A robot's ball-lock receiver pulls the gripper in by this part, with 7 kN, at every hand change. From the coupling face outward, the receiver has a 22 mm centring bore, needs a neck of 15 mm for its balls, and locks behind a head 21.8 mm across with its crest at 25 mm. An air nozzle seals on the end, 31.5 mm out.

Inward, the aluminium block offers a 14 mm H7 seat, 6 mm deep, with an M8 thread from 6.5 to 18.5 mm. An 11 x 1.5 O-ring goes on the seat's floor. Oiled air at 6 bar must pass through the middle, and nothing may stand in the nozzle's way. Debris and oil reach it whenever the hand is parked. 200 a year.

Hard balls land on the head at each change, so it is turned from stainless 420 and hardened to 50 HRC. Collar and pilot are ground, 0.02 mm under their bores.

It is hollow, with a 9 mm hole for a vented M8 bolt that both holds it and passes the air. A counterbore 14 mm across and 9 deep sinks the bolt's head below the crown. Tightened to 25 N m, the bolt presses the collar onto the block with about 15.6 kN, more than the 7 kN pull, so it stays seated. On the neck's 113 mm² that is 138 MPa, and 2 mm radii ease its ends.

The pilot is 4.85 mm long in the 6 mm seat, which leaves 1.15 mm for the 1.5 mm O-ring. A small relief where the pilot meets the collar lets the shoulder sit flat on the block. The collar is 7 mm long, then slopes down to the neck, and the head has an 8 mm arc that leads it into the bore.

The part in build123d (millimetres):

```python
"""Spigot."""

from math import radians, tan
from build123d import *

small_lead = 0.3
clear_hole = {4: 4.5, 5: 5.5, 8: 9}
spigot_ring_gap = 1.15
bolt_d = 8
head_d, spigot_l, head_arc_r, head_crest = 21.8, 31.5, 8, 25
collar_d, collar_l, collar_angle, neck_d, neck_r = 22, 7, 30, 15, 2
pilot_d, pilot_depth, relief_w, relief_depth = 14, 6, 1.2, 0.3
spigot_cbore_d = 14
spigot_cbore_depth = 9
spigot_cbore_r = 0.5
slip = 0.02  # play of the ground pilots in their H7 seats
pilot_l = pilot_depth - spigot_ring_gap


def spigot_profile():
    """Half section (radius, height); the coupling face lies at height 0."""
    pilot_r, collar_r, waist_r = (pilot_d - slip) / 2, (collar_d - slip) / 2, neck_d / 2
    bore_r, cbore_r, floor = clear_hole[bolt_d] / 2, spigot_cbore_d / 2, spigot_l - spigot_cbore_depth
    foot, arc_centre = -pilot_l, head_d / 2 - head_arc_r
    neck_start = (waist_r, collar_l + (collar_r - waist_r) / tan(radians(collar_angle)))
    neck_end = (waist_r, head_crest - (head_arc_r ** 2 - (waist_r - arc_centre) ** 2) ** 0.5)
    crown = (arc_centre + (head_arc_r ** 2 - (spigot_l - head_crest) ** 2) ** 0.5, spigot_l)
    with BuildSketch() as profile:
        with BuildLine():
            Polyline(crown, (cbore_r, spigot_l), (cbore_r, floor), (bore_r, floor), (bore_r, foot), (pilot_r - small_lead, foot),
                     (pilot_r, foot + small_lead), (pilot_r, -relief_w), (pilot_r - relief_depth, -relief_w), (pilot_r - relief_depth, 0),
                     (collar_r, 0), (collar_r, collar_l), neck_start, neck_end)
            ThreePointArc(neck_end, (head_d / 2, head_crest), crown)
        make_face()
        fillet([profile.vertices().sort_by_distance((*p, 0))[0] for p in (neck_start, neck_end)], neck_r)
        fillet(profile.vertices().sort_by_distance((cbore_r, floor, 0))[0], spigot_cbore_r)
    return profile.sketch


with BuildPart() as spigot:
    revolve(Plane.XZ * spigot_profile(), Axis.Z)

result = spigot.part
```
